- Sets speed and time on a laboratory shaker: turned and pushed by a gloved hand, and wiped with 70% ethanol.
- Datum: the panel's face, on the encoder's axis.
- Encoder shaft: 6 mm, with a flat 1.5 mm from its axis. It ends 11.5 mm above the panel.
- The encoder's fixed neck, 7 mm across, ends at 1.5 mm.
- The panel's film reaches 0.75 mm. The knob must not touch it when pushed in by 0.5 mm.
- Turning takes up to 13 N mm, and the push clicks at 5 N.
- The nearest key's edge is 29 mm from the axis.
- It must go on by hand and stay tight for 10,000 running hours.
- 1,000 a year. The whole product has €15,000 for special tools.

A D-shaft and 1,000 a year suit a small moulded ABS knob. At 26 mm across it needs only 1 N at the rim (13 N mm / 13 mm) and leaves 16 mm to the nearest key for a gloved finger. The face is dished by 0.7 mm for the push and has an index groove.

The shaft's end meets the ceiling 9.5 mm inside, which sets the rim 2 mm above the panel. Fully pushed, it still clears the film by 0.75 mm.

ABS relaxes under a steady press fit. So the 9 mm hub is slit, and a bought spring ring closes it on the shaft. The D-bore is 0.1 mm under size and grips along 5.5 mm. Ethanol on this stressed hub is still to be tested.

The skirt is 2 mm thick, so it cools evenly, with 2° of draft; the hub has 1°. Dish and groove face one way, hub and slit the other, so a plain two-part tool without slides is enough.

The part in CadQuery (millimetres):

```python
"""Knob. Its origin is on the axis at the rim, 2 mm above the panel's face; z points away from the panel."""

import math

import cadquery as cq

KNOB_D = 26
KNOB_H = 12
KNOB_WALL = 2
DISH_D, DISH_DEEP = 21, 0.7
KNOB_CEILING = 9.5
STEM_D = 6
STEM_FLAT = 1.5
SOCKET_D, SOCKET_DEEP, SOCKET_SLIT = 9, 5.5, 1  # a slit hub that a spring ring closes on the shaft


def d_section(d, flat):
    x = math.sqrt((d / 2) ** 2 - flat**2)
    return (
        cq.Sketch()
        .segment((-x, -flat), (x, -flat))
        .arc((x, -flat), (0, d / 2), (-x, -flat))
        .assemble()
    )


def knob_blank():
    blank = (
        cq.Workplane("XY")
        .circle(KNOB_D / 2)
        .extrude(KNOB_H, taper=2)
        .edges(">Z")
        .fillet(1.8)
    )
    # dished face
    dish_r = ((DISH_D / 2) ** 2 + DISH_DEEP**2) / (2 * DISH_DEEP)
    dish = cq.Workplane("XY", origin=(0, 0, KNOB_H - DISH_DEEP + dish_r)).sphere(dish_r)
    # index mark
    mark = cq.Workplane("XY", origin=(0, -KNOB_D / 2 + 2, KNOB_H - 0.5)).box(
        0.8, 4, 0.5, centered=(True, True, False)
    )
    return blank.cut(dish).cut(mark)


ceiling = KNOB_CEILING
cavity = cq.Workplane("XY").circle(KNOB_D / 2 - KNOB_WALL).extrude(ceiling, taper=2)
socket = (
    cq.Workplane("XY", origin=(0, 0, ceiling))
    .placeSketch(
        d_section(SOCKET_D, STEM_FLAT + (SOCKET_D - STEM_D) / 2).vertices().fillet(1)
    )
    .extrude(-SOCKET_DEEP, taper=1)
)
bore = (
    cq.Workplane("XY")
    .placeSketch(d_section(STEM_D - 0.1, STEM_FLAT - 0.05))
    .extrude(ceiling)
)
slit = (
    cq.Workplane("XY", origin=(0, 0, ceiling - 0.5))
    .rect(SOCKET_D + 2, SOCKET_SLIT)
    .extrude(-SOCKET_DEEP, taper=-1)
)

knob = (
    knob_blank()
    .cut(cavity)
    .union(socket)
    .edges(
        cq.selectors.BoxSelector(
            (-KNOB_D, -KNOB_D, ceiling - 0.01), (KNOB_D, KNOB_D, ceiling + 0.01)
        )
    )
    .fillet(0.5)
    .cut(bore)
    .cut(slit)
)

result = knob
```
